Design the seat for a 14.5 kg battery that a fitter slides in from the robot's rear. Zero is the middle of the battery's footprint, on the floor plate.

The battery is 134 long, 272 wide and 186 high (mm). Its sockets are in the back and in one side, there 24 and 48 forward of the middle. The lift's moving sleeve passes 71 forward, above a height of 147; the battery must never touch it. Castor plates swing close to both sides as far back as 3.

The floor plate has M6 threads 77 forward, 116 to each side, and M5 threads 81 behind, 58 to each side. The M5 screws also hold a rear gate and the charging block. A cross strap will close the top, on M4 screws 33 behind and 152 to each side, with 7.5 left above the battery for foam. Allow a 140 N shove in any direction. 300 a year.

The battery should slide in and stop by itself, so the tray has a floor, a front lip and two side cheeks, folded from one piece of 2.28 mm mild steel.

The lip stops the battery with 0.5 mm of play, over 3 mm short of the sleeve. It is 90 mm wide and 110 mm high, so it stays below the sleeve. A 140 N shove at its very top gives 15 N m, about 200 MPa, under the steel's 235. It would also bend the lip by about 3 mm there. The battery leans with it, at its top by 3 x 188 / 110, over 5 mm. That is more than the gap to the sleeve, and soft foam can't be trusted to hold it back, so the lip alone doesn't surely keep the battery off the sleeve. The strap's designer is therefore asked for a hard nylon block at each end, close to the cheek, with the foam next to it toward the middle. Each block is 40 mm long from front to rear, 20 mm wide and 6.5 mm thick, and screwed to the strap. This leaves 1 mm above the battery, up to 120 mm behind its front edge, so the top can lean only 1 x 186 / 120, about 1.6 mm. If strap and tray give by another 0.5 mm, it is 1.5 x 186 / 120, about 2.3 mm, still less than the gap. The gap to the sleeve is still to be tested.

The cheeks are only 40 mm wide and stand 33 mm behind the middle. There they miss both the sockets and the castor plates. Their tops fold outward 7.5 mm above the battery, and clinch nuts in these flanges take the strap.

Two ears in front reach the M6 threads outside the battery's footprint. A tongue at the rear runs under the gate and shares its screws.

The model, in FreeCAD:

```python
"""Battery tray. The battery slides in from the rear between two cheeks, up to the lip. The tongue lies under the gate."""

import math
import FreeCAD as App
import Part
from FreeCAD import Vector

GAUGE = 2.28
BEND_R = 2.5
CLEAR = {3: 3.4, 4: 4.5, 5: 5.5, 6: 6.6, 8: 9, 10: 11}
CLINCH = {4: (5.4, 7.9)}  # hole and body of a self-clinching nut
BATTERY_X, BATTERY, STRAP_X, STRAP_W, STRAP_FOOT, BATTERY_EAR = 365, (134, 272, 186), 398, 40, 24, 20
FOAM_GAP = 7.5  # the strap's nylon blocks take up 6.5 of it
STRAP_H = GAUGE + BATTERY[2] + FOAM_GAP
BATTERY_PLAY = 0.5
LIP_H = 110
CHARGER_X = 446
CHARGER_BOLT = 58
SIDES = (-1, 1)
STRAP_SCREWS = [(STRAP_X, side * (BATTERY[1] / 2 + STRAP_FOOT - 8)) for side in SIDES]
BATTERY_SCREWS = [(BATTERY_X - (BATTERY[0] + BATTERY_EAR) / 2, side * (BATTERY[1] / 2 - BATTERY_EAR)) for side in SIDES]
CHARGER_SCREWS = [(CHARGER_X, side * CHARGER_BOLT) for side in SIDES]


def rounded(corners):
    """The face within the corners, each a point and its radius."""
    bends = []
    for i, (p, r) in enumerate(corners):
        if not r:
            bends.append((p, None, p))
            continue
        u = (corners[i - 1][0] - p).normalize()
        v = (corners[(i + 1) % len(corners)][0] - p).normalize()
        half = u.getAngle(v) / 2
        start, end = p + u * (r / math.tan(half)), p + v * (r / math.tan(half))
        middle = p + (u + v).normalize() * (r / math.sin(half) - r)
        bends.append((start, middle, end))
    edges = []
    for (start, middle, end), following in zip(bends, bends[1:] + bends[:1]):
        if middle is not None:
            edges.append(Part.Arc(start, middle, end).toShape())
        edges.append(Part.LineSegment(end, following[0]).toShape())
    return Part.Face(Part.Wire(edges))


def bent(points, normal, t, r=BEND_R):
    """The section of a strip of sheet whose middle runs through the points."""
    left = [normal.cross(b - a).normalize() for a, b in zip(points, points[1:])]
    mitres = [(a + b) * (t / 2 / (1 + a.dot(b))) for a, b in zip(left[:1] + left, left + left[-1:])]
    right_r, left_r = [0], [0]
    for a, b in zip(left, left[1:]):
        turns_left = a.cross(b).dot(normal) > 0
        right_r.append(r + t if turns_left else r)
        left_r.append(r if turns_left else r + t)
    right_r.append(0)
    left_r.append(0)
    right_side = [(p - m, radius) for p, m, radius in zip(points, mitres, right_r)]
    left_side = [(p + m, radius) for p, m, radius in zip(points, mitres, left_r)]
    return rounded(right_side + left_side[::-1])


x, y, top = (BATTERY[0] + GAUGE) / 2 + BATTERY_PLAY, (BATTERY[1] + GAUGE) / 2 + BATTERY_PLAY, STRAP_H - GAUGE / 2
cheek = [(y, GAUGE / 2), (y, top), (BATTERY[1] / 2 + STRAP_FOOT, top)]

lip_line = [Vector(px, -45, pz) for px, pz in [(-x, LIP_H), (-x, GAUGE / 2), (0, GAUGE / 2)]]
lip = bent(lip_line, Vector(0, 1, 0), GAUGE).extrude(Vector(0, 90, 0))

strap_start = STRAP_X - BATTERY_X - STRAP_W / 2
cheeks_line = [Vector(strap_start, py, pz) for py, pz in [(-py, pz) for py, pz in cheek[::-1]] + cheek]
cheeks = bent(cheeks_line, Vector(1, 0, 0), GAUGE).extrude(Vector(STRAP_W, 0, 0))

floor_x, floor_y = BATTERY[0] - 10, BATTERY[1] - BATTERY_EAR
floor = Part.makeBox(floor_x, floor_y, GAUGE, Vector(-floor_x / 2, -floor_y / 2, 0))
tongue_y = 2 * CHARGER_BOLT + 16
tongue = Part.makeBox(CHARGER_X + 7 - BATTERY_X, tongue_y, GAUGE, Vector(0, -tongue_y / 2, 0))

ears = []
for sx, sy in BATTERY_SCREWS:
    corner = Vector(sx - BATTERY_X - BATTERY_EAR / 2, sy - BATTERY_EAR / 2, 0)
    ear = Part.makeBox(2 * BATTERY_EAR, BATTERY_EAR, GAUGE, corner)
    ears.append(ear.makeFillet(4, [e for e in ear.Edges if e.BoundBox.ZLength > GAUGE / 2]))

tray = floor.multiFuse([tongue, lip, cheeks] + ears).removeSplitter()

holes = []
for d, places in ((CLEAR[6], BATTERY_SCREWS), (CLEAR[5], CHARGER_SCREWS), (CLINCH[4][0], STRAP_SCREWS)):
    for sx, sy in places:
        holes.append(Part.makeCylinder(d / 2, STRAP_H + 2, Vector(sx - BATTERY_X, sy, -1)))

result = tray.cut(holes)
Part.show(result)
```
